Rover wheel, rotating rim between tyre and bearings; six a year. Distances run from the rim's inboard end.

- Two bearings, 78 mm outside and 10 mm wide, at 15 to 25 and 91 to 101 mm. Their outer rings turn with the rim. One enters from each end.
- A shaft seal, 80 mm outside and 8 mm wide, at 1 to 9 mm.
- A tyre with a 94 mm bore and beads 6 mm thick, their outer faces 130 mm apart.
- A plate 4 mm thick and 102 mm across lies against each end and traps the bead. Each has eight M3 clearance holes on an 88 mm circle, and the outboard one brings in the drive torque.
- Load: 600 N at the tyre's middle, as when the rover lands on one wheel, and 15 N m of torque.
- Sand and salt dust.

The bearing seats must run true with each other and with the tyre, so I turn the barrel from 6061 tube in two set-ups. It is 130 mm long, the distance across the beads.

Each end has a 96 mm seat only 5 mm wide, stopped by a 100 mm rib. The 6 mm bead is therefore squeezed by 1 mm when the plate is screwed home, and can't creep. The M3 threads are blind, with 2.5 mm of metal on both sides.

Inside, the seats are 77.96 mm, a press fit, because the outer rings turn. The 74 mm bore between them leaves a shoulder for each bearing. Outboard of the second seat the bore opens to 80 mm to let the bearing pass.

There the wall is thinnest, 2 mm under the 84 mm waist. Half the load, 300 N at 26 mm, bends it with less than 1 MPa.

The model, in build123d:

```python
"""Rim barrel. z runs outboard along the axis, and the inboard end lies at z = 25."""

from math import cos, radians, sin, tan
from build123d import *

PITCH = {3: 0.5, 4: 0.7, 5: 0.8, 6: 1.0}
LEAD_IN = 0.4
SEAT_FIT = 0.02
RIM_IN = 21
RIM_OUT = 159
RING_T = 4
BEAD_D = 96
BEAD_GAP = 5
BEAD_CIRCLE = 88
BEAD_SCREWS = 8
HUB_BEARING, HUB_BEARING_AT = (60, 78, 10), (40, 116)
SEAL = (65, 80, 8)
UP, DOWN = Vector(0, 0, 1), Vector(0, 0, -1)
ON_BASE = (Align.CENTER, Align.CENTER, Align.MIN)


def polar(r, angle):
    return r * cos(radians(angle)), r * sin(radians(angle))


def circle_of(d, count=4, start=45, z=0, about=(0, 0)):
    """Points evenly spaced on a circle."""
    return [(about[0] + x, about[1] + y, z) for x, y in (polar(d / 2, start + 360 * k / count) for k in range(count))]


def outline(*corners):
    """A sketch through corners (x, y) or (x, y, radius)."""
    with BuildSketch(mode=Mode.PRIVATE) as sketch:
        Polygon(*[corner[:2] for corner in corners], align=None)
        for x, y, *radius in corners:
            if radius:
                fillet(sketch.vertices().sort_by_distance((x, y, 0))[0], radius[0])
    return sketch.sketch


def turned(outside, inside=None, lead=LEAD_IN):
    """Half section of a turned piece from steps [z, d, z, d, ..., z], with its sharp edges chamfered; a pair of diameters is a taper."""
    def run(steps):
        points = [(end / 2, z) for k, d in enumerate(steps[1::2]) for end, z in zip(d if isinstance(d, tuple) else (d, d), steps[2 * k::2])]
        return list(dict.fromkeys(points))
    ring = [Vector(*p) for p in run(outside) + run(inside or [outside[0], 0, outside[-1]])[::-1]]
    corners = []
    for before, here, after in zip(ring[-1:] + ring, ring, ring[1:] + ring[:1]):
        a, b = here - before, after - here
        if lead and here.X > 0 and a.cross(b).Z > 0 and abs(a.dot(b)) < 1e-6 and min(a.length, b.length) > 2.4 * lead:
            corners += [here - a.normalized() * lead, here + b.normalized() * lead]
        else:
            corners.append(here)
    return Plane.XZ * outline(*[(p.X, p.Y) for p in corners])


def holes(d, spots, depth, way=DOWN):
    with Locations(*[Plane(spot, z_dir=way) for spot in spots]):
        Cylinder(d / 2, depth, align=ON_BASE, mode=Mode.SUBTRACT)


def blind_taps(m, spots, depth, way=DOWN):
    """Blind threads, with the core hole three pitches deeper and the drill's point."""
    core, floor = m - PITCH[m], depth + 3 * PITCH[m]
    holes(m, spots, depth, way)
    holes(core, spots, floor, way)
    with Locations(*[Plane(Vector(spot) + way * floor, z_dir=way) for spot in spots]):
        Cone(core / 2, 0, core / 2 / tan(radians(59)), align=ON_BASE, mode=Mode.SUBTRACT)


BARREL_IN, BARREL_OUT = RIM_IN + RING_T, RIM_OUT - RING_T

(_, d, b), (first, second) = HUB_BEARING, HUB_BEARING_AT
a, z = BARREL_IN, BARREL_OUT
with BuildPart() as barrel:
    revolve(turned([a, BEAD_D, a + BEAD_GAP, 100, a + BEAD_GAP + 3, BEAD_D, a + 14, 84, z - 14, BEAD_D, z - BEAD_GAP - 3, 100, z - BEAD_GAP, BEAD_D, z],
                   [a, SEAL[1], first - 1, d - 2 * SEAT_FIT, first + b, d - 4, second, d - 2 * SEAT_FIT, second + b, SEAL[1], z]), Axis.Z)  # P7: the outer rings turn
    blind_taps(3, circle_of(BEAD_CIRCLE, BEAD_SCREWS, 22.5, z), 7.5)
    blind_taps(3, circle_of(BEAD_CIRCLE, BEAD_SCREWS, 22.5, a), 7.5, UP)

result = barrel.part
```
